This tube joins the flange and the rear support of a milling spindle and holds its cooling sleeve. Distances run rearward from the front joint face, angles clockwise from the top, seen from the tool.
- Headstock: 150 mm H6 bore, ending at 188 mm. It centres the tube's rear end.
- Flange: 124 mm bore. A loose lid in it must be held 5 mm ahead of the joint. M6 screws at 20/100/150/200/260/320°.
- Support: joint at 174 mm, spigot 124.01 x 7.7 mm, M6 screws at 60/120/180/240/300/355°.
- Sleeve, shrunk in: 4 to 166 mm, 119.84 mm across, from 20 mm on 124.04 mm. O-rings at 9 mm (121 mm across) and 161 mm (125 mm). Water grooves at 20 and 150 mm.
- 5 mm passages: air 8.5°, water return 48.5°, flood 73°; water supply 31.5°, through the sleeve.
- Screws and passages: 135 mm circle.
- Tool release pulls with 5.4 kN.
- 300 a year.

Everything that runs forward has to fit in the wall, since hoses can't pass the headstock bore. With a 124 mm bore and 149.4 mm outside, a 5 mm drilling on the 135 mm circle keeps 3 mm of steel inside and 4.7 mm outside. The release pull is only 5,400 / 5,450 mm² = 1 MPa.

The tube is turned from 42CrMo4, gun-drilled and ground. Only the last 26 mm are ground to 150 mm for the headstock. The front register is 124.01 mm, 0.01 mm tight in the flange, and its end holds the lid.

The supply drilling at 31.5° is blind from both ends, so the water must go through the sleeve. Pockets milled from the bore connect it, which leaves the outside unbroken.

The bore narrows to 120 mm only near the front. The sleeve's front O-ring, 121 mm across, therefore passes both pockets without touching them. A mouth of 125.4 mm leads in the rear one. A 114 mm shoulder stops the sleeve at 4 mm.

CAD program (FreeCAD, mm):

```python
"""Housing."""

import FreeCAD as App
import Part
from FreeCAD import Vector
from math import dist, radians, tan

EDGE = 0.4  # chamfer on turned edges
POINT = 140
TIGHT, REGISTER_L = 0.01, 5  # the ground registers between the bearing seats have no play; the tie screws draw them home
M6 = (6, 1)
BODY_D, RELIEF_D = 150, 149.4  # h6 seat in the headstock, at the rear end; the relief ahead of it
BODY_BORE = 124
HOUSING_L = 174
BAND_L = 26
WALL_CIRCLE = 135  # tie screws and passages
FRONT_TIES, SUPPORT_TIES = [20, 100, 150, 200, 260, 320], [60, 120, 180, 240, 300, 355]  # between the passages
AIR = 8.5
WATER_IN = 31.5
WATER_OUT = 48.5
FLOOD = 73
PASSAGE = 5
LINK_D, LINK_W, LINK_REACH = 32, 5, 68.5  # disc-milled pockets from a bore to a passage
SLEEVE_L = 162
LEAD_IN = (1.4, 2.5)
STOP_BORE, STEP_AT, STEP_BORE, STEP_L = 114, 4, 120, 8  # the sleeve's stop; the step lets its front seal pass the water pockets
HELIX_LEAD = 13
HELIX_TURNS = 10
HELIX_AT = (SLEEVE_L - HELIX_LEAD * HELIX_TURNS) / 2


def steps(z, *lengths):
    """Corners (diameter, z) of a turned face, from (diameter, to z) or, for a cone, (diameter, diameter, to z)."""
    corners = []
    for *diameters, end in lengths:
        corners += [p for p in [(diameters[0], z), (diameters[-1], end)] if p not in corners[-1:]]
        z = end
    return corners


def outline(outside, inside):
    """Corners (radius, z), with the square outer corners chamfered."""
    corners, points = [(d / 2, z) for d, z in outside + inside[::-1]], []
    for a, b, c in zip(corners[-1:] + corners, corners, corners[1:] + corners[:1]):
        turn = ((b[0] - a[0]) * (c[1] - b[1]) - (b[1] - a[1]) * (c[0] - b[0])) / dist(a, b) / dist(b, c)
        if turn > 0.95 and min(dist(a, b), dist(b, c)) > 1.5 * EDGE:
            points += [tuple(v + (w - v) * EDGE / dist(b, p) for v, w in zip(b, p)) for p in (a, c)]
        else:
            points.append(b)
    return points


def axial(circle, angles, z=0, way=1):
    """Places with their origin in the mouth and their z along the drill."""
    return [App.Placement(Vector(0, 0, 0), App.Rotation(Vector(0, 0, 1), a))
            * App.Placement(Vector(circle / 2, 0, z), App.Rotation(Vector(0, 1, 0), 90 - 90 * way))
            for a in angles]


def spun(corners):
    points = [Vector(r, 0, z) for r, z in corners]
    face = Part.Face(Part.makePolygon(points + points[:1]))
    return face.revolve(Vector(0, 0, 0), Vector(0, 0, 1), 360)


def cut_at(body, tool, places):
    for place in places:
        body = body.cut(tool.transformed(place.toMatrix()))
    return body


def drill(body, places, d, depth):
    r = d / 2
    tool = spun([(0, 0), (r, 0), (r, depth), (0, depth + r / tan(radians(POINT / 2)))])
    return cut_at(body, tool, places)


def tapped(body, places, thread, depth):
    d, pitch = thread
    body = cut_at(body, Part.makeCylinder(d / 2, depth), places)
    return drill(body, places, d - pitch, depth + 2 * pitch)


housing = spun(outline(
    steps(-REGISTER_L, (BODY_BORE + TIGHT, 0), (RELIEF_D, HOUSING_L - BAND_L), (BODY_D, HOUSING_L)),
    steps(-REGISTER_L, (STOP_BORE, STEP_AT), (STEP_BORE, STEP_AT + STEP_L), (STEP_BORE, BODY_BORE, STEP_AT + STEP_L + 5),
          (BODY_BORE, HOUSING_L - LEAD_IN[1]), (BODY_BORE, BODY_BORE + LEAD_IN[0], HOUSING_L))))

HOUSING_LINKS = [(WATER_IN, STEP_AT + z) for z in (HELIX_AT, SLEEVE_L - HELIX_AT)]
for (ties, z, way), (_, pocket) in zip([(FRONT_TIES, 0, 1), (SUPPORT_TIES, HOUSING_L, -1)], HOUSING_LINKS):
    # Tie screw threads
    housing = tapped(housing, axial(WALL_CIRCLE, ties, z, way), M6, 11.5)
    # Water to the sleeve
    housing = drill(housing, axial(WALL_CIRCLE, [WATER_IN], z, way), PASSAGE, abs(pocket - z) + LINK_W / 2)

# Passages
housing = drill(housing, axial(WALL_CIRCLE, [AIR, WATER_OUT, FLOOD]), PASSAGE, HOUSING_L + 1)

link = Part.makeCylinder(LINK_D / 2, LINK_W, Vector(0, 0, -LINK_W / 2))
for angle, z in HOUSING_LINKS:
    housing = cut_at(housing, link, axial(2 * LINK_REACH - LINK_D, [angle], z))

result = housing.removeSplitter()
Part.show(result)
```
